To get under a 4.5 N opponent and feed it to a spinning drum, a combat robot needs a feeler that rests on the arena floor at least 30 mm ahead of its nose. It mounts on a metal wedge standing at 48° to that floor, whose flat begins 5.4 mm above it; measured from there up the slope and from the centreline, 4-40 screws sit at ±15.9 mm, 2.6 and 13.2 mm up, the wedge is cut open for the weapon within ±12.3 mm from 13.2 mm up and within ±19.4 mm from 17 mm up, armour starts at ±20 mm, and the drum's teeth sweep a 27.9 mm radius about an axis 42.4 mm up and 7.6 mm off the face. The floor pushes its tip with up to 6 N, landings with much more, and 400 are made a year.

A flat tongue stiff enough for landings would be thick and heavy. Folding 1 mm sheet gives the depth instead: a narrow ridge with a flank turned down 42° on each side, and feet turned out again to lie flat on the wedge. The ridge meets the floor at 20°, which an opponent climbs more easily than the wedge's 48°.

In use the stress is modest. With 6 N at the tip, the ridge's root sees 6 × 46 = 276 N·mm, which is 312 MPa in a plain 5.3 × 1 mm strip and far less in the folded section. Landings decide the material, so it is 420 stainless, laser-cut, folded, then hardened to spring temper so that the tip gives and returns.

The tip is 5.3 mm wide, ground over 3 mm to a 0.3 mm edge. The top edge stops about 2 mm short of the teeth. Small slots relieve the sheet where ridge and foot bends run together.

CAD program (CadQuery, mm):

```python
"""Fork.

Drawn with its ridge level, z up and the tip toward -y. The origin is on the ridge's underside, in the middle
of its top end, which sits 12.2 mm up the wedge's flat and 1.75 mm off it. WEDGE and FORK_SLOPE are measured from
the chassis floor, which tips 7 degrees nose down: 41 and 13 degrees there are 48 and 20 to the arena floor.
"""

import math
import cadquery as cq

CLEAR_4 = 3.2
SHEET = 1.5
BEND_R = 1.5
CORNER = BEND_R + SHEET
NOSE_Y = -106.5
WEDGE_ANGLE = 41
THROAT_X, THROAT_S = 12.3, 13.2  # half width and lower end of the wedge's opening for the drum's teeth
FORK_SCREW_S = (2.6, THROAT_S)
FORK_T, FORK_R = 1, 1.5  # at spring temper the tip gives until the nose lands, and comes back
FORK_SLOPE, FLANK_ANGLE = 13, 42  # ridge to the chassis floor; flanks to the ridge
FORK_L, RIDGE_X = 46, 3.4
FORK_TIP_X, FORK_TIP_R, FORK_BEVEL, FORK_LAND = 2.65, 0.6, 3, 0.3
FLANK_KINK = (7, 10.3)  # in the flat: from the middle, from the tip
FORK_RELIEF = (1.7, 1.4)
FLANK_TOP = 2.7  # between the two bends where they run together
FORK_FOOT_S, FORK_TOP_S, FORK_EAR_S, FORK_CORNER_R = -3.6, 12.2, 16.4, 1
UPRIGHT_T = 6.35
UPRIGHT_X = 12.7
UPRIGHT_MID = UPRIGHT_X + UPRIGHT_T / 2


def sin(angle):
    return math.sin(math.radians(angle))


def cos(angle):
    return math.cos(math.radians(angle))


def tan(angle):
    return math.tan(math.radians(angle))


WEDGE = cq.Plane(
    (0, NOSE_Y + CORNER * (1 - sin(WEDGE_ANGLE)), CORNER * (1 + cos(WEDGE_ANGLE))),
    (1, 0, 0),
    (0, -sin(WEDGE_ANGLE), cos(WEDGE_ANGLE)),
)


def mirrored(half):
    """A whole outline from its +x half."""
    return [*half, *((-x, y) for x, y in reversed(half))]


class Bend:
    """A bend about the line a to b of the flat. What lies right of that line folds, up if the angle is positive, and carries the bends that follow."""

    def __init__(self, a, b, angle, radius, thickness, follow=()):
        self.a, self.b, self.angle, self.thickness, self.follow = a, b, angle, thickness, follow
        k = 0.38 if radius <= thickness else 0.43
        self.allowance = math.radians(abs(angle)) * (radius + k * thickness)
        along = cq.Vector(*b) - cq.Vector(*a)
        plane = cq.Plane((*a, 0), (along.y, -along.x, 0), (0, 0, 1))
        self.frame = cq.Location(plane) * cq.Location((-self.allowance / 2, 0, 0))
        self.centre = thickness + radius if angle > 0 else -radius

    def swing(self, part=1.0):
        """Carries the flat, from that part of the way through the bend, to where it is folded."""
        return (
            self.frame
            * cq.Location((0, 0, self.centre))
            * cq.Location((0, 0, 0), (0, 1, 0), -self.angle * part)
            * cq.Location((-self.allowance * part, 0, -self.centre))
            * self.frame.inverse
        )

    def band(self, flat, start, end):
        strip = (
            cq.Workplane()
            .box(end - start, 1000, 3 * self.thickness)
            .translate(((start + end) / 2, 0, self.thickness / 2))
        )
        return flat.intersect(strip.val().moved(self.frame))

    def knee(self, flat):
        """The bent zone: a true cylinder, ended where the outline crosses it."""
        zone = self.band(flat, 0, self.allowance).val().moved(self.frame.inverse)

        def section(part, y0, y1, spare):
            x = self.allowance * part
            low, high = -spare, self.thickness + spare
            corners = [cq.Vector(x, y0, low), cq.Vector(x, y1, low), cq.Vector(x, y1, high), cq.Vector(x, y0, high)]
            return cq.Wire.makePolygon(corners, close=True).moved(self.swing(part) * self.frame)

        def span(part):
            x = self.allowance * min(max(part, 1e-4), 1 - 1e-4)
            z = self.thickness / 2
            line = cq.Edge.makeLine(cq.Vector(x, -500, z), cq.Vector(x, 500, z))
            box = line.intersect(zone).BoundingBox()
            return box.ymin, box.ymax

        box = zone.BoundingBox()
        ring = (
            cq.Workplane("YZ")
            .moveTo((box.ymin + box.ymax) / 2, self.thickness / 2)
            .rect(box.ymax - box.ymin + 2, self.thickness)
            .revolve(abs(self.angle), (0, self.centre), (-math.copysign(1, self.angle), self.centre))
        )
        ends = cq.Solid.makeLoft([section(k / 6, *span(k / 6), 0.2) for k in range(7)])
        return ring.val().moved(self.frame).intersect(ends)


def folded(flat, bends):
    """The solids of a flat plate that is folded along its bends."""
    solids = []
    for bend in bends:
        solids.append(bend.knee(flat))
        solids += [solid.moved(bend.swing()) for solid in folded(bend.band(flat, bend.allowance, 500), bend.follow)]
        flat = bend.band(flat, -500, 0)
    return [flat.val(), *solids]


def fork_bends(side):
    """The ridge bend of one side, which carries the valley bend between flank and foot."""
    opening = WEDGE_ANGLE - FORK_SLOPE
    top = RIDGE_X + FLANK_TOP
    valley = [(side * top, 0), (side * (top + FORK_L / 2 * tan(opening) / sin(FLANK_ANGLE)), -FORK_L / 2)]
    foot = Bend(*valley[::-side], math.degrees(math.acos(cos(FLANK_ANGLE) * cos(opening))), FORK_R, FORK_T)
    return Bend(*[(side * RIDGE_X, -FORK_L), (side * RIDGE_X, 0)][::side], -FLANK_ANGLE, FORK_R, FORK_T, [foot])


def fork_seat():
    """Where the fork lies on the chassis: its feet flat on the wedge, its top edge just below the throat."""
    ridge = fork_bends(1)
    valley = ridge.follow[0]
    slope = cq.Location((0, 0, 0), (1, 0, 0), FORK_SLOPE)
    foot = slope * ridge.swing() * valley.swing() * cq.Location((*valley.b, 0))
    height = cq.Vector(*foot.toTuple()[0]).dot(WEDGE.zDir)
    return cq.Location(WEDGE.toWorldCoords((0, FORK_TOP_S, -height))) * slope


def fork_flat():
    """The fork's flat and its bends: the ridge runs along -y from the origin."""
    ridge = fork_bends(1)
    valley = ridge.follow[0]
    unfold = (fork_seat() * ridge.swing() * valley.swing()).inverse

    def on_foot(x, s):
        return (unfold * cq.Location(WEDGE.toWorldCoords((x, s, 0)))).toTuple()[0][:2]

    edge = UPRIGHT_X + UPRIGHT_T
    start, end = cq.Vector(*on_foot(edge, FORK_FOOT_S)), cq.Vector(*on_foot(0, FORK_FOOT_S))
    a, b = cq.Vector(*valley.a), cq.Vector(*valley.b)
    crotch = start + (end - start) * ((a - start).cross(b - a).z / (end - start).cross(b - a).z)
    rounded = [on_foot(edge, FORK_FOOT_S), on_foot(edge, FORK_EAR_S), on_foot(THROAT_X, FORK_EAR_S), on_foot(THROAT_X, FORK_TOP_S - FORK_T / 2)]
    half = [(FORK_TIP_X, -FORK_L), (FORK_TIP_X, FORK_BEVEL - FORK_L), (FLANK_KINK[0], FLANK_KINK[1] - FORK_L), (crotch.x, crotch.y), *rounded, valley.b]
    flat = (
        cq.Workplane()
        .polyline(mirrored(half))
        .close()
        .extrude(FORK_T)
        .edges("|Z")
        .filter(lambda e: any(math.dist((abs(e.Center().x), e.Center().y), p) < 0.01 for p in rounded))
        .fillet(FORK_CORNER_R)
        .edges("|Z and <Y")
        .fillet(FORK_TIP_R)
    )
    # reliefs where the bends run together
    reliefs = cq.Workplane().pushPoints([(RIDGE_X, 0), (-RIDGE_X, 0)]).rect(*FORK_RELIEF).extrude(FORK_T)
    screws = (
        cq.Workplane()
        .pushPoints(mirrored([on_foot(UPRIGHT_MID, s) for s in FORK_SCREW_S]))
        .circle(CLEAR_4 / 2)
        .extrude(FORK_T)
    )
    return flat.cut(reliefs).cut(screws), [ridge, fork_bends(-1)]


flat, bends = fork_flat()
solids = folded(flat, bends)
# the tip is ground to slip under an opponent
grind = (
    cq.Workplane("YZ")
    .polyline([(-FORK_L, FORK_LAND), (FORK_BEVEL - FORK_L, FORK_T), (-FORK_L, FORK_T)])
    .close()
    .extrude(RIDGE_X, both=True)
)
fork = cq.Workplane(obj=solids[0].fuse(*solids[1:])).cut(grind)

result = fork
```
